Over each roller brush of a panel washer goes a hood that catches the spray and carries the water nozzles, within reach of hands. Measured from the middle of the supporting beam's top face, which is 20 mm wide, 1,132 long and 105 above the glass, the brush's axis lies 84 mm outward and 35 below; the brush is 140 mm across and 1,080 long, and the hood may reach 255 mm outward. The beam takes M5 screws anywhere along its middle. Six M6 nozzles with a 110 degree fan must wet the glass ahead of the bristles over the brush's full length, fed by a tube along the top that needs four M4 clips and a tee with two M3 screws. Make 600 a year.

A round cover would have to be rolled. Five bends in one 1.2 mm sheet of 5052 follow the brush closely enough, with about 10 mm to the bristles at the nearest place, and the folds stiffen the thin sheet along its length.

A flat flange, 23 mm wide, lies on the beam and takes five M5 screws, at 0, ±295 and ±532 mm. From there the facets rise and flatten, and the last one, 84 mm wide, falls outward by 10 degrees. The edge ends 184 mm from the beam's middle.

The nozzles sit 9 mm from this edge, about 20 mm ahead of the bristles. With the beam's top at 105 mm their tips are some 137 mm above the glass, where a 110 degree fan is about 390 mm wide; with the head at its lowest they are at 113 mm, and the fan is still about 320 mm wide. I space them 174 to 226 mm apart, so the fans overlap.

At 1,112 mm the hood covers the brush with 16 mm over at each end. Corners are rounded by 4 mm and the edges broken by 0.3 mm, for the hands.

The part in FreeCAD (millimetres):

```python
"""Hood."""

import math
import FreeCAD as App
import Part
from FreeCAD import Vector

CORNER_R = 4  # the hood's four corners
BEAM_X = 416
HOOD_L, HOOD_T, HOOD_R, HOOD_X0 = 1112, 1.2, 1.5, 404
HOOD_FACETS = ((23, 0), (32, 54), (27, 38), (26, 22), (26, 6), (84, -10))  # width and slope, from the beam outward
HOOD_SCREWS = (-532, -295, 0, 295, 532)
NOZZLE_YS, CLIP_YS = (-512, -338, -113, 113, 338, 512), (-482, -232, 232, 482)
SPRAY_EDGE = 9
CLIP_REACH = 13
TEE_SCREWS = ((-10, -10), (-10, 10))  # through the web of the feed tee
CLEAR = {3: 3.4, 4: 4.5, 5: 5.5, 6: 6.6, 8: 9}
EDGE_BREAK = 0.3  # chamfer along the hood's outline, on both faces, for the hands
Y = Vector(0, 1, 0)


def rounded(*corners):
    """A face through corners (point, radius); a radius of 0 leaves the corner sharp."""
    points = [point for point, radius in corners]
    ends, arcs = [], []
    for i, (q, radius) in enumerate(corners):
        if not radius:
            ends.append((q, q))
            arcs.append(None)
            continue
        a = (points[i - 1] - q).normalize()
        b = (points[(i + 1) % len(points)] - q).normalize()
        half = a.getAngle(b) / 2
        start, end = q + a * (radius / math.tan(half)), q + b * (radius / math.tan(half))
        middle = q + (a + b).normalize() * (radius / math.sin(half) - radius)
        ends.append((start, end))
        arcs.append(Part.Arc(start, middle, end).toShape())
    edges = []
    for i, arc in enumerate(arcs):
        if arc:
            edges.append(arc)
        edges.append(Part.LineSegment(ends[i][1], ends[(i + 1) % len(ends)][0]).toShape())
    return Part.Face(Part.Wire(edges))


def bent(t, r, *p):
    """The section of a sheet that lies to the left of the line through points, bent with the inside radius r."""
    n = [(b - a).cross(Y).normalize() for a, b in zip(p, p[1:])]
    near, far = [(p[0], 0)], [(p[0] + n[0] * t, 0)]
    for q, a, b in zip(p[1:], n, n[1:]):
        left, o = a.cross(b).y < 0, q + (a + b) * (t / (1 + a.dot(b)))
        near.append((q, r + t * left))
        far.append((o, r + t * (not left)))
    return rounded(*near, (p[-1], 0), (p[-1] + n[-1] * t, 0), *far[::-1])


def drill(part, d, depth, *places):
    """The part with flat-bottomed holes that go down from places."""
    tool = Part.makeCylinder(d / 2, depth, Vector(0, 0, -depth))
    return part.cut([tool.transformed(place.toMatrix()) for place in places])


def at(x, y, z):
    return App.Placement(Vector(x, y, z), App.Rotation())


def cut_edges(sheet, t):
    """The outline of a bent sheet of the thickness t, on both of its faces."""
    skins = [face for face in sheet.Faces if not any(math.isclose(edge.Length, t, abs_tol=1e-4) for edge in face.OuterWire.Edges)]
    edges = [edge for face in skins for edge in face.OuterWire.Edges]
    return [edge for edge in edges if sum(edge.isSame(other) for other in edges) == 1]


HOOD_LINE = [Vector(HOOD_X0 - BEAM_X, 0, 0)]  # the underside, from the middle of the beam's top
for width, slope in HOOD_FACETS:
    HOOD_LINE.append(HOOD_LINE[-1] + Vector(width * math.cos(math.radians(slope)), 0, width * math.sin(math.radians(slope))))
SPRAY_ROW = App.Placement(HOOD_LINE[-1], App.Rotation(Y, -HOOD_FACETS[-1][1])) * at(-SPRAY_EDGE, 0, HOOD_T)  # on the outer facet, under the tube


def hood_blank():
    section = bent(HOOD_T, HOOD_R, *HOOD_LINE)
    hood = section.translated(Vector(0, HOOD_L / 2, 0)).extrude(Vector(0, -HOOD_L, 0))
    hood = hood.makeFillet(CORNER_R, [edge for edge in hood.Edges if math.isclose(edge.Length, HOOD_T, abs_tol=1e-6)])
    hood = drill(hood, CLEAR[5], HOOD_T, *[at(0, y, HOOD_T) for y in HOOD_SCREWS])
    hood = drill(hood, CLEAR[6], 3 * HOOD_T, *[SPRAY_ROW * at(0, y, HOOD_T) for y in NOZZLE_YS])
    hood = drill(hood, CLEAR[4], 3 * HOOD_T, *[SPRAY_ROW * at(-CLIP_REACH, y, HOOD_T) for y in CLIP_YS])
    hood = drill(hood, CLEAR[3], 3 * HOOD_T, *[SPRAY_ROW * at(x, y, HOOD_T) for x, y in TEE_SCREWS])
    return hood


hood = hood_blank()
hood = hood.makeChamfer(EDGE_BREAK, cut_edges(hood, HOOD_T))

result = hood
Part.show(result)
```
